A stepper driver chip on a circuit board loses 2.6 W. The heat has to cross to the thin steel floor under the board and spread out there.

Positions are x forward from the housing's rear face and y from the centreline.

- Floor: flat steel, 1.5 thick, free between y ±20. The part is bonded to it.
- Board: underside 4.5 above the floor.
- Chip: its soft pad, 14 by 16 and 2 thick when free, is centred at (-26, 8.5) and works when squeezed to about 1.5.
- Standoffs: 4.2 in diameter at (-52, ±13).
- Solder tails under the board: everything behind x -64; x -20 to -14 at y -7; x -15 to -7 at y 3.5. Keep at least 2 mm away.
- Air under the board may reach 60 °C. 800 a year.

The steel floor conducts poorly sideways, so a plate must widen the heat's path before it enters the steel. Aluminium 5052 conducts well and comes as sheet. It is laser cut and tumbled, with no bends.

Thickness follows from the gap: 4.5 less 1.5 for the squeezed pad leaves 3. At 3 W/m K that pad costs 0.0015 / (3 × 0.014 × 0.016) = 2.2 K/W, or about 6 K.

The plate is 39 long and 36 wide, from x -57 to -18. That stays 7 clear of the rear tails and 3 clear of the front row. One corner is cut off at 45° over 18 mm, which keeps it more than 3 from the tails at y -7. Two 4.5 holes drop over the standoffs and locate the plate within 0.15 while the adhesive sets. The outer corners are rounded to 2.

The part in build123d (millimetres):

```python
"""Heat spreader."""

from build123d import *

CLINCH_HOLE = 4.2
COVER_R = 2
STANDOFFS = [(x, y) for x in (-52, 12.5) for y in (-13, 13)]  # the plate drops over the first two; the other two lie ahead of it
SPREADER_T = 3
SPREADER_X = (-57, -18)  # ends short of the solder tails
SPREADER_W = 36
SPREADER_CORNER = 18  # cut off to clear the solder tails at y -7
SPREADER_HOLE = CLINCH_HOLE + 0.3  # the two rear standoffs locate it


def spreader_outline():
    (rear, front), half = SPREADER_X, SPREADER_W / 2
    with BuildSketch() as outline:
        Polygon((rear, -half), (front - SPREADER_CORNER, -half), (front, SPREADER_CORNER - half), (front, half), (rear, half), align=None)
        fillet(outline.vertices(), COVER_R)
        with Locations(*STANDOFFS[:2]):
            Circle(SPREADER_HOLE / 2, mode=Mode.SUBTRACT)
    return outline.sketch


with BuildPart() as spreader:
    extrude(spreader_outline(), amount=SPREADER_T)

result = spreader.part
```
